Design the link between a robot's flange block and its vacuum gripper. Datum: the flange face, at its centre, with the tool pointing down.

- Above: an aluminium block, 94 wide in x, 100 deep in y and 16 high. Each of its two x sides has two M6 threads at y = ±38, 10 below the datum. The gripper must come off by these four screws alone.
- Below: the gripper's top plate, 80 below the datum, with M5 screws on 60 (x) by 44 (y).
- Between: the vacuum ejector, 30 wide, 190 long in y and 34 high, plus 14 for a hose fitting on top. Two M4 screws at y = ±18 hold it from above, and its ends need to stay open for hoses.

Gripper and carton weigh 20 kg. Cartons are carried with the tool pointing down. The worst case is the tool held level by mistake: 196 N sideways, centred about 250 below the datum. Weight counts against payload. 300 a year.

One bent channel does the whole job: its legs go down both sides of the block, and its floor carries the gripper. The open ends let the long ejector stick out. Laser cutting and two bends suit 300 a year.

The sheet is 5 mm 5052-H32, which takes the inside radius of 7.5; 6061-T6 would tend to crack there. Sideways load bends each leg by 98 N over 65: 98 x 65 / (87 x 5² / 6) = 18 MPa at the screw holes. Tipping puts 196 x 172 / 99 = 340 N along each leg, and so a further 18 MPa in the floor, still far below yield.

The legs stand 94.2 apart, so the channel slides over the 94 block and the M6 screws close the gap. Its depth is the block's 100. From the block to the floor 59 stays free, 11 more than ejector and fitting need. The floor has four 5.5 holes for the gripper and two M4 threads for the ejector, made after bending.

CAD program (build123d, mm):

```python
"""Gripper bracket. The origin is the brief's datum, but here y points up, and z along the brief's -y."""

from collections import defaultdict
from dataclasses import dataclass, replace
from build123d import *

PLATE_T = 5
ADAPTER = (94, 100, 16)
BRACKET_H, BRACKET_PLAY, BRACKET_SCREWS, SIDE_SCREW = 80, 0.2, (60, 44), (38, -10)
G18, G14 = 9.73, 13.16  # G1/8 and G1/4, ISO 228
EJECTOR_SCREWS = (-18, 18)
PITCH = {2.5: 0.45, 3: 0.5, 4: 0.7, 5: 0.8, 6: 1, 8: 1.25, 10: 1.5, 12: 1.75, 16: 2, 20: 1.5, 22: 1, G18: 0.907, G14: 1.337}
CLEAR = {2.5: 2.9, 3: 3.4, 4: 4.5, 5: 5.5, 6: 6.6, 8: 9, 10: 11, 12: 13.5, 16: 17}
X, Y, Z = Vector(1, 0, 0), Vector(0, 1, 0), Vector(0, 0, 1)
ON_BASE = (Align.CENTER, Align.CENTER, Align.MIN)


@dataclass(frozen=True)
class Bore:
    """A drilled hole. m: tapped so, `thread` deep. sink: countersunk to that diameter."""

    at: Vector
    along: Vector
    d: float
    depth: float
    m: float = 0
    thread: float = 0
    sink: float = 0
    reamed: bool = False
    flat: bool = False
    pitch: float = 0  # if it isn't the coarse one


def plain(points, along, d, depth, **more):
    return [Bore(Vector(p), along, d, depth, **more) for p in points]


def tapped(points, along, m, thread):
    return plain(points, along, round(m - PITCH[m] + 0.001, 1), thread + 3 * PITCH[m], m=m, thread=thread)


def corners(w, h, z=0, about=(0, 0)):
    return [Vector(about[0] + i * w / 2, about[1] + j * h / 2, z) for i in (-1, 1) for j in (-1, 1)]


def point(place, *p):
    return (place * Pos(*p)).position


def heading(place, v):
    return point(place, v) - place.position


def moved(place, holes):
    return [replace(h, at=point(place, h.at), along=heading(place, h.along)) for h in holes]


def frame(origin, x, z):
    return Plane(origin, x, z).location


def drill(holes):
    """Cuts the holes in the part that is being built."""
    kinds = defaultdict(list)
    for h in holes:
        kinds[h.d, h.depth, h.m, h.thread, h.sink].append(Plane(h.at, z_dir=h.along))
    for (d, depth, m, thread, sink), planes in kinds.items():
        with Locations(*planes):
            Cylinder(d / 2, depth, align=ON_BASE, mode=Mode.SUBTRACT)
            if m:
                Cylinder(m / 2, thread, align=ON_BASE, mode=Mode.SUBTRACT)
            if sink:
                Cone(sink / 2, d / 2, (sink - d) / 2, align=ON_BASE, mode=Mode.SUBTRACT)


@dataclass(frozen=True)
class Fold:
    """Bent sheet: the corners of its middle line in x and y, its thickness, inside radius, and its ends in z."""

    line: list
    t: float
    r: float
    z0: float
    z1: float


def folded(fold):
    with BuildSketch(Plane.XY.offset(fold.z0)) as section:
        with BuildLine():
            FilletPolyline(*fold.line, radius=fold.r + fold.t / 2)
        trace(line_width=fold.t)
    extrude(section.sketch, fold.z1 - fold.z0, dir=Z)


FRAME_SCREWS = corners(*BRACKET_SCREWS)
EJECTOR_POINTS = [Vector(0, y, 0) for y in EJECTOR_SCREWS]
SIDE_TAPS = [h for side in (-1, 1) for h in tapped([(side * ADAPTER[0] / 2, y * SIDE_SCREW[0], SIDE_SCREW[1]) for y in (-1, 1)], X * -side, 6, 13)]
LEG_MIDDLE, FLOOR_MIDDLE = (ADAPTER[0] + BRACKET_PLAY + PLATE_T) / 2, PLATE_T / 2 - BRACKET_H
BRACKET = Fold([(-LEG_MIDDLE, -0.5), (-LEG_MIDDLE, FLOOR_MIDDLE), (LEG_MIDDLE, FLOOR_MIDDLE), (LEG_MIDDLE, -0.5)], PLATE_T, 1.5 * PLATE_T, -ADAPTER[1] / 2, ADAPTER[1] / 2)
UPRIGHT = frame((0, 0, 0), X, -Y)
SIDE_HOLES = [Bore(h.at - h.along * (PLATE_T + BRACKET_PLAY / 2), h.along, CLEAR[6], PLATE_T) for h in SIDE_TAPS]
BRACKET_HOLES = moved(UPRIGHT.inverse(), SIDE_HOLES)
BRACKET_FLOOR_HOLES = moved(UPRIGHT.inverse() * Pos(0, 0, -BRACKET_H), plain(FRAME_SCREWS, Z, CLEAR[5], PLATE_T + 1) + tapped(EJECTOR_POINTS, Z, 4, PLATE_T + 2))
fold = BRACKET
holes = BRACKET_HOLES + BRACKET_FLOOR_HOLES

with BuildPart() as piece:
    folded(fold)
    drill(holes)

result = piece.part
```
